Two copper jaws hold the blade of a 400 A fuse link. Copper loses its spring when it stays hot, so a separate spring has to keep the jaws pressed together for the life of the base.

Datum: the jaws' front face (y = 0) and the underside of their base strip (z = 0), in mm, symmetrical about x = 0.

- Each jaw has a conical seat in its outer face, 4 wide and 118 degrees, at y = 8.6, z = 37.4. The seats' points are 9.7 apart.
- Below the seats the copper arms widen to about 33 across at z = 10.
- The strip's bend offers a hollow of radius 3, centred on y = z = 6.
- A 5 mm screw tip stands at x = 0, y = 11, up to z = 6.8, in a conical collar that narrows from 9.9 wide at z = 3 to 5.4 at z = 4.
- Force on each jaw at rest: 110 to 130 N. A blade then spreads the jaws by up to 1.3.
- No closed iron loop round the current; no extra fasteners.
- 120,000 a year.

Steel keeps its force at temperatures where copper relaxes, and an open ring of wire makes no closed loop. It is bent from 3.8 mm spring wire.

The straight back, 22.5 long, lies in the bend's hollow and passes 1.4 mm in front of the screw tip. Corners of radius 8.5 and bowed legs of radius 28 carry the wire round the arms. The ends then point inward at 45 degrees, and their 0.6 chamfers bear on the flanks of the seats. The ring leans 6 degrees to reach them. Its own force holds it in place.

It is bent tighter than it sits and sprung open about 3.1 mm when fitted, for an estimated 118 N. The thickest blade adds at most 1.3 × 118 / 3.1 = 49 N. The back then sees up to 167 × 32.3 / 5.39 = 1,001 MPa, and the inside of the corners about 1.2 times that, 1,200 MPa, against a wire strength of roughly 1,500.

Zinc flake protects it without an acid bath, which could make the wire brittle.

The model, in build123d:

```python
"""Spring ring, drawn as it sits on the jaws, but upright.

The origin is the middle of the back, on the wire's centre line: y = z = 5.2 from the jaws' datum.
In place the ring leans 6 degrees about x, its ends toward +y.
"""

from build123d import *

WIRE_D, RING_BACK, RING_CORNER_R, RING_LEG_R, RING_LEG_ANGLE, RING_END = 3.8, 22.5, 8.5, 28, 45, 7.6
RING_CHAMFER = 0.6


def ring_path():
    """Half of the ring's centre line, from the middle of its back to its end."""
    with BuildLine(Plane.XZ) as path:
        back = Line((0, 0), (RING_BACK / 2, 0))
        corner = JernArc(back @ 1, back % 1, RING_CORNER_R, 90)
        leg = JernArc(corner @ 1, corner % 1, RING_LEG_R, RING_LEG_ANGLE)
        PolarLine(leg @ 1, RING_END, direction=leg % 1)
    return path.wire()


path = ring_path()
with BuildPart() as ring:
    with BuildSketch(Plane.YZ):
        Circle(WIRE_D / 2)
    sweep(path=path)
    chamfer(ring.faces().filter_by(GeomType.PLANE).sort_by(Axis.Z)[-1].edges(), RING_CHAMFER)
    mirror(about=Plane.YZ)

result = ring.part
```
